On one side of a generator skid, a rail's outer face and the end of a tube bearer under it lie in one plane, and this plate ties the two together across that plane. Measured from the skid's rear end and the floor, the rail's face reaches from 115 to 165 mm in height and runs past on both sides, while the bearer's end covers 1006 to 1056 mm in length and 40 to 115 mm in height; a cross member loads the rail at 1082 mm with 580 N, or 2.3 kN in a 4 g jolt. Truck forks, 600 mm over both, must pass between this plate and another that ends at 315 mm, and 400 plates are needed a year for dusty, roofed places.

The load stands 26 mm beyond the bearer's front face, so the rail tends to tip over that edge. A flat plate in the rail's own plane resists this with its full height. I cut it by laser from 12 mm S235 and weld it on; it needs no bend and no hole.

It is 106 mm high, from 43 to 149 mm above the floor. That leaves a ledge of 16 mm on the rail and 3 mm on the bearer for the welds. Even if the plate took the whole tipping moment, the stress at the bearer's edge would be 2300 × 26 / (12 × 106² / 6) = 2.7 MPa, so strength does not set the thickness.

The plate is centred under the load at 1082 mm. It is 176 mm wide at the top and tapers to 116 mm at the bottom, with its lower corners rounded. Its rear edge is then at 994 mm, which leaves 679 mm for the forks.

The part in build123d (millimetres):

```python
"""Front end plate.

The origin is in the middle of its top edge, on the rail's outer face: 1082 from the skid's rear end and 149 above the floor.
x runs toward the skid's front and z upward; the plate stands out from the rail toward -y.
"""

from build123d import *

FORE = (1, 0, 0)
FAR = (0, 1, 0)
UP = (0, 0, 1)
WAY = {"x": FORE, "y": FAR, "z": UP}
END_PLATE_T = 12


def outline(*corners):
    """A polygon; a corner's third number is its radius, or its chamfer if negative."""
    with BuildSketch() as s:
        Polygon(*[c[:2] for c in corners], align=None)
        for u, v, size in [c for c in corners if len(c) > 2]:
            (fillet if size > 0 else chamfer)(s.vertices().sort_by_distance((u, v, 0))[0], abs(size))
    return s.sketch


def both_sides(*half):
    """A polygon that is symmetric about u = 0."""
    return outline(*half, *[(-c[0], *c[1:]) for c in reversed(half)])


def pad(sketch, axis, span, mode=Mode.ADD, draft=0):
    start = {"x": Plane.YZ.offset(span[0]), "y": Plane.XZ.offset(-span[0]), "z": Plane.XY.offset(span[0])}[axis]
    extrude(start * sketch, amount=span[1] - span[0], dir=WAY[axis], taper=draft, mode=mode)


top = 176
bottom = 116
high = 106

with BuildPart() as p:
    pad(both_sides((top / 2, 0), (top / 2, -35, 30), (bottom / 2, -high, 12)), "y", (-END_PLATE_T, 0))

result = p.part
```
